This is the working surface of a mobile welding table, 300 a year. Measured from its centre, the side plates below it have their outer faces at x = ±600 and y = ±450 mm. Ribs 6 mm thick run beneath at x = ±150 and ±400 and at y = 0 and ±250; tongues 8 x 6 mm in section and 4 mm high stand up from them at x = ±300 on the three y lines. Tooling with 15.9 mm shanks needs 16.0 to 16.2 mm holes at 50 mm pitch, starting 25 mm from the edges; some shanks have a 1 mm fillet under a 20 mm shoulder. Locking bolts grip 15 to 34 mm, including a 6 mm stop. It carries 1,000 kg spread out and 300 A of return current, may weigh 90 kg, and should let the welder set out work by eye.

The bolts need at least 9 mm of plate under a 6 mm stop. At 12 mm the plate would weigh about 93 kg, so I take 10 mm S355, which comes to 78 kg. It is laser cut and left bare and oiled, since paint would block the current.

The grid is 24 x 18 holes of 16 mm. Every rib line falls midway between rows, 14 mm clear of the hole edges. The mouths are countersunk to 18 mm, which clears the 1 mm fillet so that shoulders sit flat.

Six blind holes in the underside take the tongues. An 8 x 6 mm tongue is 10 mm across its diagonal, hence 10.2 mm holes, 4.5 mm deep at full size. The drill's point still leaves over 2 mm of plate.

Engraved lines, 0.3 mm wide and deep, run every 50 mm between the holes. Ticks every 10 mm make a rule along the front.

The part in FreeCAD (millimetres):

```python
"""Top plate."""

import math

import FreeCAD as App
import Part
from FreeCAD import Vector

DRILL_POINT = math.radians(118 / 2)
LENGTH = 1200
WIDTH = 900
PLATE_T = 10
PITCH, HOLE_D, SINK_D = 50, 16, 18
LINE_W, LINE_DEPTH = 0.3, 0.3
TICK_PITCH, TICK_L = 10, 8
LONG_RIB_Y = (-250, 0, 250)
SPIGOT_X = (-300, 300)
SPIGOT_HOLE_D, SPIGOT_HOLE_L = 10.2, 4.5


def drilled(d, depth):
    """The room that a twist drill leaves below the origin: depth at full size, and its point."""
    point = d / 2 / math.tan(DRILL_POINT)
    hole = Part.makeCylinder(d / 2, depth, Vector(0, 0, -depth))
    return hole.fuse(Part.makeCone(0, d / 2, point, Vector(0, 0, -depth - point)))


TOP_SPIGOTS = [(x, y) for x in SPIGOT_X for y in LONG_RIB_Y]

top = Part.makeBox(LENGTH, WIDTH, PLATE_T, Vector(-LENGTH / 2, -WIDTH / 2, 0))

# grid lines, and the rule along the front
line_z = PLATE_T - LINE_DEPTH
lines = []
for x in range(-LENGTH // 2 + PITCH, LENGTH // 2, PITCH):
    lines.append(Part.makeBox(LINE_W, WIDTH, LINE_DEPTH, Vector(x - LINE_W / 2, -WIDTH / 2, line_z)))
for y in range(-WIDTH // 2 + PITCH, WIDTH // 2, PITCH):
    lines.append(Part.makeBox(LENGTH, LINE_W, LINE_DEPTH, Vector(-LENGTH / 2, y - LINE_W / 2, line_z)))
for x in range(-LENGTH // 2 + TICK_PITCH, LENGTH // 2, TICK_PITCH):
    if x % PITCH:  # the other ticks lie in the grid lines
        corner = Vector(x - LINE_W / 2, -WIDTH / 2 + PITCH - TICK_L, line_z)
        lines.append(Part.makeBox(LINE_W, TICK_L, LINE_DEPTH, corner))
top = top.cut(lines[0].multiFuse(lines[1:]).removeSplitter())

# countersunk holes, 90 degrees
sink_depth = (SINK_D - HOLE_D) / 2
hole = Part.makeCylinder(HOLE_D / 2, PLATE_T).fuse(
    Part.makeCone(HOLE_D / 2, SINK_D / 2, sink_depth, Vector(0, 0, PLATE_T - sink_depth))
)
holes = [
    hole.translated(Vector(x, y, 0))
    for x in range(-LENGTH // 2 + PITCH // 2, LENGTH // 2, PITCH)
    for y in range(-WIDTH // 2 + PITCH // 2, WIDTH // 2, PITCH)
]

spigot_hole = drilled(SPIGOT_HOLE_D, SPIGOT_HOLE_L).rotated(Vector(0, 0, 0), Vector(1, 0, 0), 180)
holes += [spigot_hole.translated(Vector(x, y, 0)) for x, y in TOP_SPIGOTS]

result = top.cut(holes)
Part.show(result)
```
